- Function: the still ring on which a turning wheel's shaft seal runs, beside the wheel's bearing. It also keeps water from creeping along the axle.
- Axle: 24.98 mm, fixed. No nut clamps the ring.
- Along the axle, from the wheel's end face: the bearing's inner ring begins 10 mm inside, and a fixed shoulder stands 4.5 to 5.5 mm outside.
- Bearing inner ring: 36.6 mm across; its outer ring turns.
- Seal: 40 × 62 × 7 with a dust lip; its main lip runs 5.5 mm inside the end face.
- An O-ring of 25 × 2.5 is available.
- Rubbing speed up to 0.8 m/s, in mud and grit.
- Needed: 1,200 a year.

Grit under the lip would soon groove soft steel, so the ring is turned from 16MnCr5 and case-hardened to 58 HRC, 0.5 mm deep, then zinc plated. Zinc is soft too, and the fine spiral that turning leaves can pump water past a lip. So the 40 mm land is plunge-ground last, through the zinc to the hard steel, to Ra 0.2 to 0.8 µm.

The seal fixes the outside at 40 mm, and the bearing and shoulder fix the length at 14.5. Both outer edges have a 2 mm chamfer, which does two jobs. It leads the ring into the lip, and it cuts the end face down to 36 mm, so that it touches only the bearing's inner ring. The main lip still runs 2.5 mm onto the full diameter.

The bore is 25.2 mm and slides on by hand. As nothing clamps the end faces tight, water could pass along the axle. A groove in the middle of the bore, 29 mm across and 3.4 wide, holds the O-ring and squeezes its cord from 2.5 to 2.0 mm.

CAD program (FreeCAD, mm):

```python
"""Sealed spacer."""

import FreeCAD as App
import Part
from FreeCAD import Vector

WHEEL_BEARING = (25, 62, 17)  # 6305-2RS, static rating 11.6 kN: bore, outside, width
SEAL_ROOM = 10
SPACER_D = 40
SPACER_PROUD = 4.5
SPACER_L = SEAL_ROOM + SPACER_PROUD
SPACER_GROOVE = (29, 3.4)
SEALED_BORE = 25.2


def rod(diameter, a, b):
    way = Vector(*b) - Vector(*a)
    return Part.makeCylinder(diameter / 2, way.Length, Vector(*a), way)


def ring(bore, outside, length, edge=0):
    """A sleeve from z = 0 up, its outer edges broken."""
    sleeve = Part.makeCylinder(outside / 2, length)
    if edge:
        rims = [e for e in sleeve.Edges if isinstance(e.Curve, Part.Circle)]
        sleeve = sleeve.makeChamfer(edge, rims)
    return sleeve.cut(Part.makeCylinder(bore / 2, length))


def spacer(length, bore=WHEEL_BEARING[0] + 1):
    return ring(bore, SPACER_D, length, 2)  # the chamfer leads it into the seal, and leaves a face that bears on the inner ring alone


groove = True

d, width = SPACER_GROOVE
sleeve = spacer(SPACER_L, SEALED_BORE)
if groove:
    sleeve = sleeve.cut(rod(d, (0, 0, (SPACER_L - width) / 2), (0, 0, (SPACER_L + width) / 2)))

result = sleeve
Part.show(result)
```
